This is the outer side rail of a roller conveyor, 3,430 mm long, 40 mm wide and 160 mm high. Five other rails can share its section, 16.5 m per conveyor in all.

Lengths run from the free end, heights from the underside, depths from the outer face.

- 37 roller axles of 11 mm enter the inner face at height 140, the first at 80, then every 90.
- Fence straps, M6, on the outer face at heights 45 and 110: at 970, 1440, 2070, 2590, 2930 and 3230.
- Below, M6: legs at 83, 527 and 1678, depth 20; a trough at 2930 and 3230, depth 16.
- On top, M6, depth 20: an end stop at 15; photocells at 305 and 3285, screws 20 either side, with a 7.6 mm cable neck between.
- A 20 mm cable way below, at 2690, depth 20.
- One of the other rails needs M6 at height 80 on its face.
- Load: 0.75 kN/m over 1,250 mm between supports.
- 40 a year.

A closed box with threads on three sides suits an extrusion, and 16.5 m per conveyor makes 660 m a year from one die. The rail is sawn from 6063-T6, then drilled and tapped.

Load hardly matters. 0.75 kN/m over 1,250 mm gives 0.15 kNm, about 2 MPa in this section. So the side walls are only 3 mm, and the threads set the rest. The top and bottom flanges are 9 mm thick, for nine turns of M6. Behind the outer face, three ribs bring the wall to 9 mm at heights 45, 80 and 110. Two serve the fence straps here, and the third serves the other rail.

The axle holes are 11.2 mm and go through the inner wall only, so the outer face stays closed. The hollow also carries the photocells' cables, which come in through the 20 mm way and leave through the 8 mm holes.

CAD program (build123d, mm):

```python
"""Outer frame. Its free end lies at x = 100, its underside at z = 790 and its outer face at y = 0."""

from build123d import *

def grid(us, vs):
    return [(u, v) for u in us for v in vs]


def both(size, middle=0):
    return (middle - size, middle + size)


RUN_X = (100, 3530)
FRAME_W = 40
FRAME_H = 160
FRAME_Z = 790
FRAME_WALL, FRAME_FLANGE = 3, 9
FRAME_TOP = FRAME_Z + FRAME_H
ROLL_Z = 930
ROLL_AXLE = 11
ROLL_PITCH = 90
ROLL_X = [180 + ROLL_PITCH * k for k in range(37)]
GUIDE_FACE = 3400
LEG_X = (135, 675, 1730)
LEG_BOLT = 48
LEG_HAND = (1, -1, 1)  # the side of each leg that its cap's screw is on
STRAP_X = (1070, 1540, 2170, 2690)
CORNER_STRAP_X = (3030, 3330)
STRAP_BOLTS = (835, 900)
LIFTER_X = 405
FASCIA_BOLTS = grid((-1200, -400, 400, 1200), [870])
END_STOP_X = 115
FRAME_WAYS = (LIFTER_X, 2790)
WAY_D = 20
TOTE_CELL_X, TOTE_CELL_BOLT, TOTE_CELL_WAY = (LIFTER_X, GUIDE_FACE - 15), 20, 8
CUT = Mode.SUBTRACT


def pad(sketch, axis, a, b, mode=Mode.ADD):
    """Extrudes a sketch along an axis from a to b."""
    plane = {"x": Plane.YZ.offset(min(a, b)), "y": Plane.XZ.offset(-max(a, b)), "z": Plane.XY.offset(min(a, b))}[axis]
    extrude([plane.from_local_coords(face) for face in sketch.faces()], abs(b - a), dir=plane.z_dir, mode=mode)


def discs(diameter, points=((0, 0),)):
    with BuildSketch() as sketch:
        with Locations(*points):
            Circle(diameter / 2)
    return sketch.sketch


def holes(diameter, axis, a, b, points=((0, 0),)):
    pad(discs(diameter, points), axis, a, b, CUT)


def frame_section(hand=1):
    """Its flanges, and the ribs behind its face, are thick enough for M6 threads"""
    ribs = sorted((*STRAP_BOLTS, FASCIA_BOLTS[0][1]))
    low, high = FRAME_Z + FRAME_FLANGE, FRAME_TOP - FRAME_FLANGE
    ribbed = [corner for z in ribs for corner in ((FRAME_WALL, z - 7), (FRAME_FLANGE, z - 7), (FRAME_FLANGE, z + 7), (FRAME_WALL, z + 7))]
    hollow = [(FRAME_WALL, low), *ribbed, (FRAME_WALL, high), (FRAME_W - FRAME_WALL, high), (FRAME_W - FRAME_WALL, low)]
    with BuildSketch() as section:
        with Locations((hand * FRAME_W / 2, FRAME_Z + FRAME_H / 2)):
            Rectangle(FRAME_W, FRAME_H)
        Polygon(*[(hand * y, z) for y, z in hollow[::-hand]], align=None, mode=CUT)
    return section.sketch


def conveyor_frame(xs, rolls=(), straps=(), under=(), above=()):
    middle = FRAME_W / 2
    pad(frame_section(), "x", *xs)
    if rolls:
        holes(ROLL_AXLE + 0.2, "y", middle, FRAME_W, grid(rolls, [ROLL_Z]))
    holes(6, "y", 0, middle, straps)
    holes(6, "z", FRAME_Z, FRAME_Z + 10, [(x, middle + dy) for x, dy in under])
    holes(6, "z", FRAME_TOP - 10, FRAME_TOP, grid(above, [middle]))


def leg_screws():
    return [x + hand * LEG_BOLT for x, hand in zip(LEG_X, LEG_HAND)]


hand = 1

cells = [x + dx for x in TOTE_CELL_X for dx in both(TOTE_CELL_BOLT)]
with BuildPart() as p:
    conveyor_frame(RUN_X, ROLL_X, grid(STRAP_X + CORNER_STRAP_X, STRAP_BOLTS), grid(leg_screws(), [0]) + grid(CORNER_STRAP_X, [-4]), [END_STOP_X, *cells])
    holes(TOTE_CELL_WAY, "z", FRAME_TOP - FRAME_FLANGE, FRAME_TOP, grid(TOTE_CELL_X, [FRAME_W / 2]))
    holes(WAY_D, "z", FRAME_Z, FRAME_Z + FRAME_FLANGE, [(FRAME_WAYS[1], FRAME_W / 2)])
    if hand < 0:
        mirror(about=Plane.XZ, mode=Mode.REPLACE)

result = p.part
```
